Sheets of this shape are bonded into the 7 mm high stator core of a three-phase motor and must line up tooth on tooth; the craft has four motors, and the thinnest strip the shop can stamp is 0.35 mm. The core is glued on a 13.97 mm tube and stands inside a rotor with fourteen magnet poles, whose inner faces lie on a 28.46 mm circle and turn at up to 21,500 rpm. Its slots get a 0.2 mm insulating coat and are wound with 0.7 mm wire; 3,000 craft are built a year.

Fourteen poles are seven pairs, so at 21,500 rpm the field in the steel alternates at 7 x 21,500 / 60 = 2,500 Hz. Eddy loss grows with the square of thickness, so I take the thinnest strip, 0.35 mm. Twenty sheets make a core, or 240,000 a year, which pays for a progressive die.

The sheet is 28 mm across, leaving a 0.23 mm air gap, with a 14 mm bore for the tube. Twelve teeth divide evenly among three phases and never line up with all fourteen poles at once, which softens cogging.

Each tooth is 2.4 mm wide. Its flux splits two ways in the yoke, which needs half that and has 1.5 mm. The teeth spread at the rim to gather flux, leaving 1.8 mm mouths. With the coat on, 1.4 mm remains for the wire.

A round notch in the bore keys the sheets on the bonding mandrel. It lies behind a tooth, where the steel is deepest.

The part in build123d (millimetres):

```python
"""Lamination."""

from build123d import *

STATOR_D = 28
STATOR_BORE = 14
NOTCH_D = 1.4
SHEET_T = 0.35
TEETH, TOOTH_W, YOKE_D, SHOE_T, SLOT_MOUTH, SLOT_R = 12, 2.4, 17, 0.9, 1.8, 0.3


def stator_slots(coat=0):
    """The winding rooms between the teeth, each open to the rim, bare or inside a coat."""
    with BuildSketch() as rooms:
        Circle(STATOR_D / 2 - SHOE_T - coat)
        Circle(YOKE_D / 2 + coat, mode=Mode.SUBTRACT)
        with PolarLocations(STATOR_D / 4, TEETH):
            Rectangle(STATOR_D / 2, TOOTH_W + 2 * coat, mode=Mode.SUBTRACT)
        fillet(rooms.vertices(), SLOT_R - coat)
        with PolarLocations(STATOR_D / 2 - SHOE_T / 2, TEETH, 180 / TEETH):
            Rectangle(3 * SHOE_T, SLOT_MOUTH - 2 * coat)
    return rooms.sketch


def stator_face(bore, coat=0):
    with BuildSketch() as sketch:
        Circle(STATOR_D / 2)
        Circle(bore / 2, mode=Mode.SUBTRACT)
        add(stator_slots(coat), mode=Mode.SUBTRACT)
    return sketch.sketch


with BuildPart() as part:
    extrude(stator_face(STATOR_BORE), SHEET_T)
    with Locations((STATOR_BORE / 2, 0)):
        Hole(NOTCH_D / 2)

result = part.part
```
